A floor robot shows its state by a blue line of light along the rear edge of its right white side panel. The line lies on a black ledge, which climbs straight up and then bends forward through a quarter circle. Measured from the centre of that bend, the ledge's radius is 64 mm at its edge beside the panel and 70 mm at its other edge, 26.5 mm further inboard; the panel's edge stands 0.5 mm outside the ledge. One blue lamp with a 4 mm lens shines through the ledge along the bend's radius, 30° behind the top of the bend and 5.5 mm in from the ledge's outer edge. The line should reach at least 270 mm below the bend's centre. It is used indoors and wiped with household cleaner; 4,000 are needed a year.

The part has to take light from one lamp and lead it round a bend and down a long straight, so I make it a strip of polycarbonate, moulded in a polished tool. It is 10 mm wide and centred on the lamp, which leaves 1 mm to the white panel. It is 2.5 mm thick, with a 5 mm head over the lamp.

The underside follows the ledge's slope and bend, so it can be glued down flat without clips. The glue goes on in spots 2 mm across, one every 40 mm, because glue all over would lead the light into the black ledge. The strip covers 62° of the bend and ends 28° behind the top. That is 2.5 mm past the lamp's axis, so the 4 mm lens is covered with about 0.5 mm to spare. The straight part runs 305 mm below the bend's centre. The upper edge beside the panel is rounded to 1 mm for the cleaning cloth.

The lamp shines across the thickness, not into an end, and light that enters one smooth face leaves by the parallel face opposite. A plain strip would show a spot about 10 mm long where about 340 mm are needed, from the lamp round the bend and 270 mm down. So the strip's end face stands at 45° over the lamp and turns the light down the strip. On a strip 2.5 mm thick such a face would catch only 2.5 mm of the 4 mm lens, so the head is 5 mm thick: its top runs on straight where the ledge bends away, and it tapers to 2.5 mm within 20 mm. The face runs from 2.5 mm past the lamp's axis at the underside to 2.5 mm short of it at the top. It is covered with self-adhesive polyester foil, silvered on the glued side, where the cleaner doesn't wipe the metal.

Matt dots on the underside let the light out on the way. They are 0.5 mm across and etched into the tool, 3 mm apart below the head and closing to 2 mm at the bottom; more can be etched in after the first trial. Even then the line is brightest at the top and fades downward. How far it stays visible in daylight has to be tried.

The part in CadQuery (millimetres):

```python
"""Right light guide, drawn in its place on the robot: the origin is on the floor at the body's axis, z points up and -y to the front.
Beside the lamp, the bend's centre lies at (-204.1, 38.5, 417)."""

from math import cos, radians, sin
import cadquery as cq

SHELL_Z1 = 482
LIP_R = 213
TOE = 6
STRAIGHT = 17
CORNER_R = 65
LEDGE_R = 186
LEDGE_Z = 487
GUIDE_W, GUIDE_T, GUIDE_SWEEP, GUIDE_Z = 10, 2.5, 42.5, 112  # light guides round the side panels' rear edges; after the sweep their tops run on straight
HEAD_T, HEAD_L, LAMP_ANGLE = 5, 25, 30  # head over the lamp; its end face crosses the lamp's axis at half its thickness
KNEE = SHELL_Z1 - CORNER_R


def polar(r, angle, z=0):
    return cq.Vector(r * sin(radians(angle)), -r * cos(radians(angle)), z)


def ledge_height(r):
    """Height of the ledge above the bend's centre."""
    return LEDGE_Z - (LEDGE_Z - SHELL_Z1 + 1) * (r - LEDGE_R) / (LIP_R - 0.5 - LEDGE_R) - KNEE


GUIDE_R = LIP_R - 1 - GUIDE_W / 2


def section(inner, outer):
    """The guide's section above two lower corners, with its outer top corner rounded."""
    top_outer = (outer[0], ledge_height(outer[0]) + GUIDE_T)
    top_inner = (inner[0], ledge_height(inner[0]) + GUIDE_T)
    return (
        cq.Sketch()
        .polygon([inner, outer, top_outer, top_inner, inner])
        .vertices(cq.selectors.NearestToPointSelector((*top_outer, 0)))
        .fillet(1)
    )


def make_right_light_guide():
    """Not drawn: the matt dots on the underside and the silver foil on the end face."""
    r0, r1 = GUIDE_R - GUIDE_W / 2, GUIDE_R + GUIDE_W / 2
    guide = section((r0, ledge_height(r0)), (r1, ledge_height(r1)))
    tall = section((r0, LEDGE_Z - 12 - KNEE), (r1, LEDGE_Z - 12 - KNEE))

    # level plane through the bend's centre: x points outwards, y to the rear
    bend = cq.Workplane(
        cq.Plane(
            origin=polar(STRAIGHT, 180 - TOE, KNEE),
            xDir=polar(1, -90 - TOE),
            normal=(0, 0, -1),
        )
    )
    ledge = (
        bend.polyline(
            [
                (190, LEDGE_Z - 17 - KNEE),
                (215, LEDGE_Z - 17 - KNEE),
                (215, ledge_height(215)),
                (190, ledge_height(190)),
            ]
        )
        .close()
        .revolve(90, (0, 0, 0), (-1, 0, 0))
    )
    # the 45 degree face that turns the light
    beyond = (
        bend.transformed(rotate=(LAMP_ANGLE - 90, 0, 0))
        .transformed(offset=(GUIDE_R, ledge_height(GUIDE_R) + HEAD_T / 2, 0), rotate=(-45, 0, 0))
        .box(2 * GUIDE_W, HEAD_L, 2 * HEAD_L, centered=(True, False, True))
    )
    head = (
        bend.transformed(rotate=(-GUIDE_SWEEP, 0, 0))
        .placeSketch(tall)
        .extrude(-HEAD_L)
        .cut(ledge)
        .cut(beyond)
    )
    curve = bend.placeSketch(guide).revolve(GUIDE_SWEEP, (0, 0, 0), (-1, 0, 0))
    run = bend.placeSketch(guide).extrude(KNEE - GUIDE_Z)
    return head.union(curve, clean=False).union(run, clean=False)


result = make_right_light_guide()
```
